The 4 mm steel floor of an indoor cargo vehicle has a service opening under the drive motors at each end, 100 mm along the vehicle and 180 mm across. It needs a removable cover, fitted from below, that keeps dust out of the motor bay. Measured from the opening's centre, the floor has four M4 threads at ±57 mm along and ±97 mm across. The floor's underside is 49 mm above the ground, and the cover with its screws should hang no more than 10 mm below it. It carries no load beyond its own weight and the odd knock. We build 400 a year, and customers take it off with a hex key.

Nothing loads this cover, so it only has to lie flat, stay light and come off easily. A plain laser-cut plate of 2 mm aluminium 5052-H32 does that. It weighs about 0.14 kg (128 × 208 × 2 mm), so one hand can hold it up while the other starts a screw, and it needs no paint indoors.

The plate laps the opening by 14 mm all round. The screws sit in the middle of that lap, 7 mm from the plate's edge. Holes of 4.5 mm let the M4 screws find their threads without forcing.

With 4 mm screw heads the whole thing hangs 6 mm below the floor. An M4 × 6 screw passes the 2 mm plate and fills the 4 mm floor without standing up inside. Corners have a 3 mm radius so they don't catch hands.

The part in build123d (millimetres):

```python
"""Belly cover."""

from build123d import *

THIN_T = 2
WINDOW_R = 3
CLEAR = {3: 3.4, 4: 4.5, 5: 5.5, 6: 6.6, 8: 9, 12: 13}  # clearance holes
BELLY_WINDOW = (100, 180)
BELLY_LAP = 14


def holes(*patterns):
    """Round holes: each pattern is a diameter and its places."""
    with BuildSketch() as sketch:
        for d, places in patterns:
            with Locations(*places):
                Circle(d / 2)
    return sketch.sketch


CORNERS = [(1, 1), (1, -1), (-1, 1), (-1, -1)]
BELLY_SCREWS = [(s * (BELLY_WINDOW[0] + BELLY_LAP) / 2, t * (BELLY_WINDOW[1] + BELLY_LAP) / 2) for s, t in CORNERS]


def drilled_plate(size, t, r, *patterns, centre=(0, 0)):
    with BuildPart() as part:
        with BuildSketch():
            with Locations(centre):
                RectangleRounded(*size, r)
            add(holes(*patterns), mode=Mode.SUBTRACT)
        extrude(amount=t)
    return part.part


result = drilled_plate([v + 2 * BELLY_LAP for v in BELLY_WINDOW], THIN_T, WINDOW_R, (CLEAR[4], BELLY_SCREWS))
```
